A lead screw in a miniature actuator is located by one ball bearing. This part closes the joint: it pulls the bearing's inner ring against a flange on the screw. Distances count from the bearing's outer face, outward.

It has to:
- fit the screw's M1 × 0.25 thread, which ends 2.4 mm out;
- press on the inner ring, 1.0 mm bore and 1.5 mm outside, without touching the shield, which begins at 1.6 mm;
- turn freely inside a 2.1 mm hole in the housing, which surrounds the first 0.6 mm;
- offer a grip for tightening while the screw is held at its other end;
- carry 3.2 N of thrust, in reversing motion at up to 16,300 rpm (unloaded, at 3.7 V);
- resist damp indoor air.

The line uses 100,000 a year and cannot afford to sort parts by direction.

The ring leaves only a narrow band to press on, so the end faces are chamfered to 1.45 mm: inside the ring's 1.5 mm and clear of the shield.

A hexagon gives a spanner its grip. At 1.6 mm across flats it is 1.85 mm across corners, which leaves about 0.13 mm all round in the 2.1 mm hole, and 0.3 mm of wall beside the thread.

The length is 1.6 mm. That is just over six turns of thread, and 1 mm stands outside the housing for the tool. Both ends are alike, so it goes on either way round.

Free-cutting brass C360 comes as hexagon bar, needs no plating indoors and taps cleanly at M1. Turning and drilling in one set-up keeps the faces square with the hole, so the ring is not tilted. The thrust puts 3.2/0.87 = 3.7 MPa on the face.

Reversing can work a plain nut loose, and nothing in this one's shape prevents it. So thread lock is wicked in from the screw's tip once the collar is tight. The tip must be free of grease, and the drop small enough that none reaches the bearing.

CAD program (CadQuery, mm):

```python
"""Collar."""

import math

import cadquery as cq

LEAD_IN = 0.1
THREAD_D = 1
COLLAR_AF, COLLAR_L, COLLAR_FACE_D = 1.6, 1.6, 1.45  # a hexagon, alike at both ends

hexagon = cq.Workplane("XY").polygon(6, COLLAR_AF / math.cos(math.pi / 6)).extrude(COLLAR_L)

result = (
    cq.Workplane("XY")
    .circle(COLLAR_AF / 2 + 2 * LEAD_IN)
    .extrude(COLLAR_L)
    .edges("%CIRCLE")
    .chamfer((COLLAR_AF - COLLAR_FACE_D) / 2 + 2 * LEAD_IN)
    .intersect(hexagon)
    .faces(">Z")
    .workplane()
    .hole(THREAD_D)
)
```
